Wanted, 8,000 times a year, is the short post between the stand and the head of a hand screen printing press used indoors. Measured from the bench, it stands on a cross member at 40 mm and carries a beam 60 mm wide at 172 mm; it is lowered between two painted uprights, 41 mm apart inside and reaching up to 166 mm, and two M8 bolts run across all three on the post's centre line at 90 and 150 mm. The squeegee's 100 N, acting 757 mm ahead of the post, tips it forward with 76 N m.

S235 square tube, 40 x 40 x 2.5 mm, does this with a saw cut and two cross-drillings. In the 41 mm between the uprights it leaves 0.5 mm each side for the powder coats and the tube's scatter, and the bolts then draw the uprights onto it.

The tube is 132 mm long. It ends 6 mm above the uprights, so the weld under the beam stays clear of them. The beam is 10 mm wider on each side, which leaves a ledge for the bead.

The 9 mm bolt holes lie 50 and 110 mm from the foot, in the side walls at mid-depth, where forward bending hardly stresses the metal. Under the squeegee the section bears 76,000 / 4,260 = 18 MPa. Even without friction, the bolts would load their holes with 76 N m / 60 mm = 1,270 N each, or 32 MPa on two 2.5 mm walls.

The part in build123d (millimetres):

```python
"""Column. Its foot is z = 0, 40 mm above the bench; COLUMN_BOLTS_Z, BEAM_Z and BEAM_BOTTOM are heights above the bench."""

from build123d import *

TUBE_R = 3
M8_HOLE = 9
SQUARE = (40, 40, 2.5)
COLUMN_BOLTS_Z = (90, 150)
BEAM = (60, 30, 2.5)
BEAM_Z = 187
BEAM_BOTTOM = BEAM_Z - BEAM[1] / 2
COLUMN_L = BEAM_BOTTOM - SQUARE[1]


def tube(section, length):
    width, height, wall = section
    with BuildPart() as bar:
        with BuildSketch():
            RectangleRounded(width, height, TUBE_R)
            RectangleRounded(width - 2 * wall, height - 2 * wall, TUBE_R - wall, mode=Mode.SUBTRACT)
        extrude(amount=length)
    return bar.part


with BuildPart() as column:
    add(tube(SQUARE, COLUMN_L))
    with Locations(*[Plane.YZ.shift_origin((0, 0, z - SQUARE[1])) for z in COLUMN_BOLTS_Z]):
        Hole(M8_HOLE / 2)

result = column.part
```
